Each of the two disc drives in a window-cleaning robot needs a lid over its greased gears that also holds the upper ends of its shafts, 200,000 a year. From the output shaft's axis on the deck, in mm: a 6 x 9 x 4 bush sits on that axis from Z 13.3 and takes 47 N sideways; a 3 mm gear pin at (22.9,-11.7) ends at Z 17.5 and takes 55 N; gears of 43.4 and 38.5 diameter turn on these axes, the second up to Z 15 and its hub to Z 15.2; a 24.4 mm motor lies along X at Y -34, Z 12.5, its mounting plate's front at X 5, and its worm runs on to a 7 mm ball bearing at X 28.8 to 31.8, open at the top. The deck offers 2.6 mm screws at (-8,27), (25,14), (16,-44.3) and 2.5 mm dowels at (-1.5,27.2), (22.5,-43.6); a battery, X -25 to 27 and Y -20 to 37, is taped on at Z 19.6 or a circuit board screwed on at Z 23.6, at (31,-8) and (20,-34).

Shaft spacing depends on this lid, so it is located by the two dowels, in 2.66 mm holes, and the three screws only hold it down. I mould it in ABS with 1.6 mm walls that follow the gears with 0.7 mm of air.

The bush sits in a 12 mm boss under the ceiling. Six small ribs in its seat crush as the bush goes in, which grips it without a tight moulding tolerance. The pin's end enters a 3.1 mm hole in a second boss. Above the ceiling, a grid of ribs 0.8 mm high stiffens the top and carries the battery's tape at Z 19.6.

Over the motor the lid rises in a round hump with three slots, 20 x 2.8 mm, to let heat out. Two ribs inside stand 0.15 mm in front of the motor's plate and stop it, and a saddle keeps the worm's bearing down in its open pocket. Two posts reach Z 23.6 for the board, so one moulding serves both drives.

CAD program (build123d, mm):

```python
"""Gear cover. Origin on the output shaft's axis, 27 below the deck: Z here is the brief's Z plus 27."""

import functools
import math
from build123d import *

THIN = 1.6
RIB_T = 1.5
DRAFT = 1
PIN_DRAFT = 0.7
LAP = 2  # thickness under a screw's head
BIG_CLEAR = 2.9
SMALL_PILOT = 1.8
SMALL_BOSS = 4.6
EAR_R = 3.8
DECK_TOP = 27
SPUR_M, PINION_TEETH, GEAR_TEETH, SHIFT = 0.8, 11, 53, 0.35
WORM_M, WHEEL_TEETH, WORM_D = 0.6, 62, 7.2  # normal module; single start, lead angle 4.8; 0.11 of backlash bears centres 0.15 short
SPUR_PLAY = 0.1  # added to the spur gears' centre distance, for the mouldings' scatter
MOTOR_V, MOTOR_U, WORM_Z = -34, 4, 39.5  # the motor's axis and front face
MOTOR_D = 24.4
PLATE_T = 1
WORM_U = 6.5
WORM_NECK = 22.3
BEARING = (3, 7, 3)
SEAT_U = (27.6, 33.4)
SEAT_TOP = 42
WHEEL_HUB_Z = (27.5, 42.2)
PIN = (3, 22)
PIN_Z = 22.5
END_FLOAT = 0.2
TOP_BUSH, TOP_BUSH_Z, TOP_BOSS = (6, 9, 4), 40.3, 12
CRUSH = 0.016
BOX_TOP, BOX_RIB_H, BOX_GAP, HUMP_U = 45.8, 0.8, 0.7, (-22, 10)  # gear cover
HUMP_VENT_U, HUMP_VENT, HUMP_VENT_PITCH = -8.5, (20, 2.8), 5.2  # three slots over the motor: middle; length, width; pitch
BOX_SCREWS = [(-8, 27), (25, 14), (16, -44.3)]
BOX_DOWELS, DOWEL_D, DOWEL_PLAY, DOWEL_EAR_R = [(-1.5, 27.2), (22.5, -43.6)], 2.5, 0.16, 2.7
TROUGH_U, TROUGH_W, TROUGH_CORNER = 35.4, 14.4, 3.2  # the worm's trough
HELIX = math.degrees(math.asin(WORM_M / WORM_D))
WHEEL_M = WORM_M / math.cos(math.radians(HELIX))
WHEEL_R = WHEEL_M * WHEEL_TEETH / 2
CENTRES = SPUR_M * (PINION_TEETH + GEAR_TEETH) / 2 + SPUR_PLAY
WHEEL_V = MOTOR_V + WORM_D / 2 + WHEEL_R
WHEEL_U = math.sqrt(CENTRES**2 - WHEEL_V**2)
BEARING_U = WORM_U + WORM_NECK
GEAR_ROOM = SPUR_M * (GEAR_TEETH / 2 + 1 - SHIFT) + BOX_GAP
WHEEL_ROOM = WHEEL_R + WORM_M + BOX_GAP
BOARD_Z = 50.6
BOX_POSTS = [(31, -8), (20, MOTOR_V)]
SLOPE = math.tan(math.radians(DRAFT))


def post(d, root, tip, mode=Mode.ADD, draft=DRAFT):
    """A drafted round, d across at its tip; subtracted, a cored hole with its mouth at root."""
    plane, high = Plane((0, 0, root), z_dir=(0, 0, tip - root)), abs(tip - root)
    add(Solid.make_cone(d / 2 + high * math.tan(math.radians(draft)), d / 2, high, plane), mode=mode)


def rod(d, start, end, mode=Mode.ADD):
    """A plain round along Z."""
    add(Solid.make_cylinder(d / 2, abs(end - start), Plane((0, 0, min(start, end)))), mode=mode)


def hole(d, mouth, floor, lead=0.0):
    """A plain hole along Z, with a lead-in at its mouth."""
    rod(d, mouth, floor, Mode.SUBTRACT)
    if lead:
        post(d, mouth, mouth + math.copysign(lead, floor - mouth), Mode.SUBTRACT, 45)


def pilot(d, mouth, floor):
    """A cored hole for a thread-forming screw, d across half way down, with a lead-in."""
    post(d - abs(floor - mouth) * math.tan(math.radians(PIN_DRAFT)), mouth, floor, Mode.SUBTRACT, PIN_DRAFT)
    post(d, mouth, mouth + math.copysign(0.35, floor - mouth), Mode.SUBTRACT, 45)


def ribbed_seat(d, mouth, floor):
    """A bush's seat: a loose bore with six ribs, which the bush crushes on its way in."""
    hole(d + 0.1, mouth, floor, 0.5)
    for k in range(6):
        with Locations(polar(d * (1 - CRUSH) / 2 + 0.8, 60 * k)):
            rod(1.6, mouth + math.copysign(0.7, floor - mouth), floor)


def rib(a, b, thick, root, tip, mode=Mode.ADD, draft=DRAFT):
    """A drafted rib from a to b, that thick at its root."""
    a, b = Vector(*a, root), Vector(*b, root)
    foot = Face.make_rect((b - a).length, thick, Plane((a + b) / 2, x_dir=b - a, z_dir=(0, 0, tip - root)))
    extrude(foot, abs(tip - root), taper=draft, mode=mode)


def polar(r, degrees):
    return r * math.cos(math.radians(degrees)), r * math.sin(math.radians(degrees))


def hump_limits(front):
    """The drafted ends of the motor's hump."""
    with BuildPart() as limits:
        rib((HUMP_U[0], MOTOR_V), (front, MOTOR_V), 2 * MOTOR_D, DECK_TOP, WORM_Z + MOTOR_D)
    return limits.part


@functools.cache
def gear_case(wall):
    """The room of the gears, worm and motor, grown by a wall."""
    top, r, lean = BOX_TOP - THIN + wall, MOTOR_D / 2 + 0.15 + wall, SLOPE * (WORM_Z - DECK_TOP)
    with BuildPart() as hump:
        with BuildSketch(Plane.YZ.offset(HUMP_U[0] - 1)):
            with BuildLine():
                Polyline((MOTOR_V - r, WORM_Z), (MOTOR_V - r - lean, DECK_TOP), (MOTOR_V + r + lean, DECK_TOP), (MOTOR_V + r, WORM_Z))
                ThreePointArc((MOTOR_V + r, WORM_Z), (MOTOR_V, WORM_Z + r), (MOTOR_V - r, WORM_Z))
            make_face()
        extrude(amount=HUMP_U[1] - HUMP_U[0] + 2)
        add(hump_limits(HUMP_U[1] - THIN + wall), mode=Mode.INTERSECT)
    with BuildPart() as case:
        post(2 * (GEAR_ROOM + wall), DECK_TOP, top)
        with Locations((WHEEL_U, WHEEL_V)):
            post(2 * (WHEEL_ROOM + wall), DECK_TOP, top)
        with BuildSketch(Plane.XY.offset(DECK_TOP)) as trough:
            end, side = TROUGH_U - THIN + wall, MOTOR_V - TROUGH_W / 2 + THIN - wall
            Polygon((0, side), (end, side), (end, WHEEL_V), (0, WHEEL_V), align=None)
            fillet(trough.vertices().sort_by(Axis((0, 0, 0), (1, -1, 0)))[-1], TROUGH_CORNER + wall)
        extrude(amount=top - DECK_TOP, taper=DRAFT)
        add(hump.part)
        if wall < THIN:  # the wall between gear and motor ends blunt
            rib((-9.5 - wall, -GEAR_ROOM + 1), (0, -GEAR_ROOM + 1), 5, DECK_TOP, top)
    return case.part


def hump_vents():
    with BuildPart() as vents:
        with BuildSketch(Plane.XY.offset(WORM_Z + 8)):
            with Locations((HUMP_VENT_U, MOTOR_V)), GridLocations(0, HUMP_VENT_PITCH, 1, 3):
                SlotOverall(*HUMP_VENT)
        extrude(amount=MOTOR_D / 2)
    return vents.part


ceiling, rib_top = BOX_TOP - THIN, BOX_TOP + BOX_RIB_H
with BuildPart() as cover:
    add(gear_case(THIN))
    with BuildSketch(Plane.XY.offset(DECK_TOP)):
        for u, v in BOX_SCREWS:
            inward = Vector(0, 1) if v < MOTOR_V else -Vector(u, v).normalized()
            with Locations(Location((u + 2 * inward.X, v + 2 * inward.Y), math.degrees(math.atan2(inward.Y, inward.X)))):
                SlotCenterToCenter(4, 2 * EAR_R)
        for (u, v), (screw_u, screw_v) in zip(BOX_DOWELS, BOX_SCREWS[::2]):
            SlotCenterPoint(((u + screw_u) / 2, (v + screw_v) / 2), (u, v), 2 * DOWEL_EAR_R)
            with Locations((u, v - math.copysign(2, v))):
                Rectangle(2 * DOWEL_EAR_R - 0.2, 4)
    extrude(amount=LAP)
    add(gear_case(0), mode=Mode.SUBTRACT)
    with BuildSketch(Plane.XY.offset(BOX_TOP)):  # stiffening grid and the pads over the bush and the pin
        with GridLocations(12, 0, 3, 1):
            Rectangle(1, 2 * GEAR_ROOM)
        with GridLocations(0, 12, 1, 3):
            Rectangle(2 * GEAR_ROOM, 1)
        Circle(GEAR_ROOM - 1, mode=Mode.INTERSECT)
        Circle(9)
        with Locations((WHEEL_U, WHEEL_V)):
            Circle(3.1)
    extrude(amount=BOX_RIB_H)
    post(TOP_BOSS, ceiling, TOP_BUSH_Z)
    ribbed_seat(TOP_BUSH[1], TOP_BUSH_Z, TOP_BUSH_Z + TOP_BUSH[2])
    with Locations((WHEEL_U, WHEEL_V)):
        post(PIN[0] + 3.2, ceiling, WHEEL_HUB_Z[1] + END_FLOAT)
        hole(PIN[0] + 0.1, WHEEL_HUB_Z[1] + END_FLOAT, PIN_Z + PIN[1] + 0.3, 0.3)
    rib((SEAT_U[0], MOTOR_V), (TROUGH_U - 1, MOTOR_V), 3, ceiling, SEAT_TOP + 0.3)  # a saddle keeps the worm's bearing down in its pocket
    add(Solid.make_cylinder(BEARING[1] / 2 + 0.03, BEARING[2] + 0.1, Plane((BEARING_U - 0.05, MOTOR_V, WORM_Z), z_dir=(1, 0, 0))), mode=Mode.SUBTRACT)
    add(hump_vents(), mode=Mode.SUBTRACT)
    for way in (1, -1):  # bear on the front of the motor plate
        rib((MOTOR_U + PLATE_T + 0.15, MOTOR_V + way * 5.5), (HUMP_U[1] - 1, MOTOR_V + way * 5.5), RIB_T, WORM_Z + 11.8, WORM_Z + 6)
    with Locations(*BOX_POSTS):
        post(SMALL_BOSS, BOX_TOP, BOARD_Z)
        pilot(SMALL_PILOT, BOARD_Z, BOX_TOP - 0.7)
    with Locations(*BOX_SCREWS):
        hole(BIG_CLEAR, DECK_TOP, DECK_TOP + LAP)
    with Locations(*BOX_DOWELS):
        hole(DOWEL_D + DOWEL_PLAY, DECK_TOP, DECK_TOP + LAP, 0.3)

result = cover.part
```
